- Needed: 160 a year, each 2,000 mm long, to carry the gear rack of a robot track along the inner side of its beam.
- Datum: the rack's lower back edge, middle of the length. x points to the pinion, z up.
- Rack: 29 x 29 mm. M8 x 35 screws at x = 9 every 125 mm, the first 62.5 from the end, entering 15 mm. Dowels 8 x 40 at x = 9, y = ±375 and ±625, reamed through the fitted racks. They must come out again.
- Beam: inner face at x = -33, top at z = -35, corner radius 16.
- A sheet guard above the rack is held by M6 screws at x = -9, y = 0 and ±850.
- A gear guard travels past at x = 22, below the rack. A floor lies 105 mm below the rack's underside.
- Peak tooth forces: 11.2 kN along the rack, 4.3 kN pushing it back towards the beam, 4 kN up or down.

The rack sits higher than the beam, so the bar has to reach up past it. A sawn S235 flat, 50 x 70 mm, is welded to the beam's inner face. It hangs 30 mm below the beam's top and stands 40 mm above it.

The tooth forces push the rack backwards, so its back rests on a 5 mm shoulder and the screws need not hold it sideways. The seat in front is 17 mm wide. The rack overhangs it by 12 mm, which keeps the bar 5 mm clear of the travelling guard. Seat and shoulder are milled and ground after welding and stress relief.

M8 threads are 18 mm deep for 15 mm of screw. Eight screws a metre at 17 kN each hold about 20 kN by friction.

The dowel holes stop 11 mm down on a cone, where the pin stands. A 5 mm hole runs on through the bar, so the pin can be pushed out from below. Only 40 mm remain between bar and floor, so this takes short rods, one behind another.

The part in build123d (millimetres):

```python
"""Rack bar."""

from build123d import *

LENGTH = 16000
MODULE = 2000  # covers, skirts and rack guards come in this length
END_SECTION = 5680
SPLICES = [END_SECTION, LENGTH - END_SECTION]
PITCH = {5: 0.8, 6: 1, 8: 1.25, 10: 1.5, 12: 1.75, 16: 2, 20: 2.5}
CORE = {5: 4.2, 6: 5, 8: 6.8, 10: 8.5, 12: 10.2, 16: 14, 20: 17.5}
TAP_RUN_OUT = 2  # pitches of core hole under a blind thread
DRILL_POINT = 0.3  # of the diameter
RAIL_X = 338  # middle of rail and beam
BEAM_W = 120
BEAM_IN = RAIL_X - BEAM_W / 2
PIN_L = 40
SHOULDER = 5
SEAT_ENDS = [0, MODULE, 2 * MODULE, SPLICES[0], LENGTH // 2, SPLICES[1], LENGTH - 2 * MODULE, LENGTH - MODULE, LENGTH]  # seats in lengths that the gantry mill takes
RACK_BACK = -245
RACK_SIZE = 29
RACK_L = 1000
RACK_START = 500
RACK_HOLE_X = 9
RACK_PITCH = 125
RACK_DOWEL = 8
RACK_DOWEL_Y = 375
RACK_MIDDLES = list(range(RACK_START + RACK_L // 2, LENGTH - RACK_START, RACK_L))
LOOSE_RACK_ENDS = [RACK_MIDDLES[5] - RACK_DOWEL_Y, RACK_MIDDLES[-6] + RACK_DOWEL_Y]  # a rack that bridges a splice is pinned to one section only
BAR_W, BAR_H, BAR_THREAD, KNOCK_OUT = 50, 70, 18, 5  # the bar that carries the rack
DOWEL_SUNK = PIN_L - RACK_SIZE
GUARD_X = -254
MODULE_SCREWS = [-850, 0, 850]
MODULE_MIDDLES = list(range(MODULE // 2, LENGTH, MODULE))
SKIRT_SCREWS = [y + step for y in MODULE_MIDDLES for step in MODULE_SCREWS]
DOWN = (Align.CENTER, Align.CENTER, Align.MAX)


def spans(ends):
    return list(zip(ends, ends[1:]))


def row(length, pitch):
    count = round(length / pitch)
    return [(k - (count - 1) / 2) * pitch for k in range(count)]


def within(stations, start, end):
    """The stations of a span, counted from its middle."""
    return [y - (start + end) / 2 for y in stations if start < y < end]


def rack_dowels(middles):
    return [y for m in middles for y in (m - RACK_DOWEL_Y, m + RACK_DOWEL_Y) if y not in LOOSE_RACK_ENDS]


def on_top(places, z):
    return [Location((x, y, z)) for x, y in places]


def drill(mouths, d, depth):
    if mouths:
        with Locations(*mouths):
            Cylinder(d / 2, depth, align=DOWN, mode=Mode.SUBTRACT)


def tap_blind(mouths, d, depth):
    drill(mouths, d, depth)
    drill(mouths, CORE[d], depth + TAP_RUN_OUT * PITCH[d])


SEAT_SPANS = spans(SEAT_ENDS)


def rack_bar_holes(start, end):
    """Places of the rack screws, the dowels and the guard's screws."""
    middles = range(0, LENGTH + 1, RACK_L)
    screws = [(RACK_HOLE_X, y) for y in within([m + y for m in middles for y in row(RACK_L, RACK_PITCH)], start, end)]
    dowels = [(RACK_HOLE_X, y) for y in within(rack_dowels(middles), start, end)]
    guard = [(GUARD_X - RACK_BACK, y) for y in within(SKIRT_SCREWS, start, end)]
    return screws, dowels, guard


def rack_bar(start, end):
    screws, dowels, guard = rack_bar_holes(start, end)
    back, under = -BEAM_IN - RACK_BACK, SHOULDER - BAR_H
    with BuildPart() as bar:
        with BuildSketch(Plane.XZ):
            Polygon((back, under), (back + BAR_W, under), (back + BAR_W, 0), (0, 0), (0, SHOULDER), (back, SHOULDER), align=None)
        extrude(amount=(end - start) / 2, both=True)
        tap_blind(on_top(screws, 0), 8, BAR_THREAD)
        drill(on_top(dowels, 0), RACK_DOWEL, DOWEL_SUNK)
        with Locations(*on_top(dowels, -DOWEL_SUNK)):  # the pin stands on this cone, and the guard keeps it in
            Cone(0, RACK_DOWEL / 2, DRILL_POINT * RACK_DOWEL, align=DOWN, mode=Mode.SUBTRACT)
        drill(on_top(dowels, 0), KNOCK_OUT, BAR_H)
        tap_blind(on_top(guard, SHOULDER), 6, BAR_THREAD)
    return bar.part


result = rack_bar(*SEAT_SPANS[0])
```
